Our drone's rotors carry two folding blades each. This one is for the rotors that turn anticlockwise seen from above; 1,600 a year.

Each blade swings on an upright 8 mm post, 22 mm from the shaft, in a flanged bush of 10 mm outside diameter and 5.5 mm length. Taking the post as datum with x outward, the hub has a round lug, 4 mm across, at x = −12.3. The blade should fold 90° either way and come to rest against that lug.

Two blades together must lift 52 N at 4,200 rpm, for no more than 1.5 N m at the shaft. Neighbouring shafts stand 677 mm apart, so keep the tip within 310 mm of the post. Spin alone holds the blade straight. Expect grass, dust and the odd knock.

A twisted, cambered blade at 1,600 a year is a moulding, and glass-filled nylon gives it stiffness and some tolerance of knocks.

It reaches 283 mm from the post, so a rotor is 610 mm across and 67 mm stay free between neighbours. The chord is widest, 48 mm, at 52 mm out, where the blade is set at 15°. Toward the tip both shrink, to 7 mm and 6°. A camber of 7% gives lift at these modest angles. Each edge ends in a 0.9 mm land, which the mould can fill.

The root is a disc, 20 mm across and 5.8 mm thick, with a 10 mm eye for the bush. I estimate the pull at full speed as 830 N. On the two 5 × 5.8 mm sections beside the eye that is 14 MPa.

Shoulders stand out 14 mm to each side of the root. At 90° the inner face of one meets the side of the hub's lug and stops the blade.

CAD program (build123d, mm):

```python
"""Blade CCW."""

import functools
import math
from build123d import *

BLADE_ROOT_R = 10
BLADE_ROOT_T = 5.8
BLADE_EDGE = 0.9
HUB_POST_D = 8
BLADE_CAMBER = 0.07
HUB_LUG_R = 2
BLADE_SHOULDER = 14
BUSH_WALL = 1
BLADE_ROWS = (  # x from the pivot, leading edge, trailing edge, height of the leading edge, pitch angle, thickness
    (5, 8, -8, 0, 0, 4.4), (16, 10, -10, 0.4, 3, 4.4), (32, 14, -19, 1.6, 12, 4.4), (52, 17, -31, 2.5, 15, 4.4),
    (80, 17, -30, 3, 13.5, 4), (128, 15, -25, 4, 10.5, 3.4), (180, 12, -20, 5, 8.5, 2.8), (235, 8, -15, 6.2, 7, 2.1),
    (268, 3, -12, 7, 6, 1.6), (283, -3, -10, 7.2, 6, 1.2),
)


def outline(corners, plane=Plane.XY):
    """A face through corners (u, v) or (u, v, radius)."""
    if sum(a[0] * b[1] - a[1] * b[0] for a, b in zip(corners, [*corners[1:], corners[0]])) < 0:
        corners = corners[::-1]
    with BuildSketch(plane) as sketch:
        with BuildLine():
            Polyline(*[c[:2] for c in corners], close=True)
        make_face()
        for c in corners:
            if len(c) > 2 and c[2]:
                fillet(sketch.vertices().sort_by_distance((c[0], c[1], 0))[0], c[2])
    return sketch.sketch.face()


def both_sides(half):
    """All corners of an outline that is symmetric about X, from those on its left."""
    return [*half, *[(c[0], -c[1], *c[2:]) for c in reversed(half)]]


def corners_of(sketch, test):
    """The vertices where a sketch's outline has a kink, among those that pass the test."""
    found = []
    for v in sketch.vertices():
        ways = [e.tangent_at(0 if (e.position_at(0) - Vector(v)).length < 1e-4 else 1) for e in sketch.edges() if min((e.position_at(t) - Vector(v)).length for t in (0, 1)) < 1e-4]
        if len(ways) == 2 and abs(ways[0].dot(ways[1])) < 0.99 and test(v):
            found.append(v)
    return found


def blade_rows(count=29):
    """The blade's rows at even steps, on curves that pass through the given ones without overshooting."""
    rates = [[(v - u) / (b[0] - a[0]) for u, v in zip(a, b)] for a, b in zip(BLADE_ROWS, BLADE_ROWS[1:])]
    slopes = [rates[0], *([2 * p * q / (p + q) if p * q > 0 else 0 for p, q in zip(a, b)] for a, b in zip(rates, rates[1:])), rates[-1]]
    rows = []
    for i in range(count):
        x = BLADE_ROWS[0][0] + (BLADE_ROWS[-1][0] - BLADE_ROWS[0][0]) * i / (count - 1)
        k = max(j for j in range(len(rates)) if BLADE_ROWS[j][0] <= x)
        h = BLADE_ROWS[k + 1][0] - BLADE_ROWS[k][0]
        t = (x - BLADE_ROWS[k][0]) / h
        rows.append([(1 + 2 * t) * (1 - t) ** 2 * a + t * (1 - t) ** 2 * h * p + t * t * (3 - 2 * t) * b + t * t * (t - 1) * h * q for a, b, p, q in zip(BLADE_ROWS[k], BLADE_ROWS[k + 1], slopes[k], slopes[k + 1])])
    return rows


AEROFOIL = ((0, 0, 0), (0.04, 0.19, 0.45), (0.14, 0.58, 0.84), (0.32, 0.96, 1), (0.55, 0.94, 0.84), (0.8, 0.56, 0.43), (1, 0, 0))  # shares of chord, camber and thickness


def mean_line(x, lead, trail, height, pitch):
    """From the leading edge to the trailing edge: straight at the root, and fully arched from the widest place outward."""
    chord, grown = lead - trail, min(1, (x - BLADE_ROWS[0][0]) / (BLADE_ROWS[3][0] - BLADE_ROWS[0][0]))
    camber = BLADE_CAMBER * chord * grown * grown * (3 - 2 * grown)
    return [Vector(x, lead - chord * t, height - chord * t * math.tan(math.radians(pitch)) + camber * arch) for t, arch, _ in AEROFOIL]


def blade_section(*row):
    """An aerofoil, hollow below, with a narrow land at each edge."""
    upper, lower = [[p + Vector(0, 0, way * (BLADE_EDGE + (row[5] - BLADE_EDGE) * swell) / 2) for p, (_, _, swell) in zip(mean_line(*row[:5]), AEROFOIL)] for way in (1, -1)]
    knots = [math.sqrt(t) for t, _, _ in AEROFOIL]
    return Wire([Edge.make_spline(upper, parameters=knots), Edge.make_line(upper[-1], lower[-1]), Edge.make_spline(lower, parameters=knots), Edge.make_line(lower[0], upper[0])])


BLADE_EYE = HUB_POST_D + 2 * BUSH_WALL  # H7 for a flanged bush 8 x 10


@functools.cache
def make_blade_ccw():
    """Blades are paired by weight to 0.1 g, and each propeller is balanced before it is fitted."""
    with BuildPart() as blade:
        with BuildSketch() as root:
            Circle(BLADE_ROOT_R)
            add(outline(both_sides([(HUB_LUG_R, BLADE_SHOULDER, 1), (HUB_LUG_R + 3, BLADE_SHOULDER, 1), (BLADE_ROOT_R + 0.5, BLADE_ROWS[0][1] - 0.5, 1)])))
            fillet(corners_of(root.sketch_local, lambda v: True), 1.5)
        extrude(amount=BLADE_ROOT_T / 2, taper=1)
        mirror(about=Plane.XY)
        add(Solid.make_loft([blade_section(*row) for row in blade_rows()]))
        Cylinder(BLADE_EYE / 2, BLADE_ROOT_T, mode=Mode.SUBTRACT)
    return blade.part


result = make_blade_ccw()
```
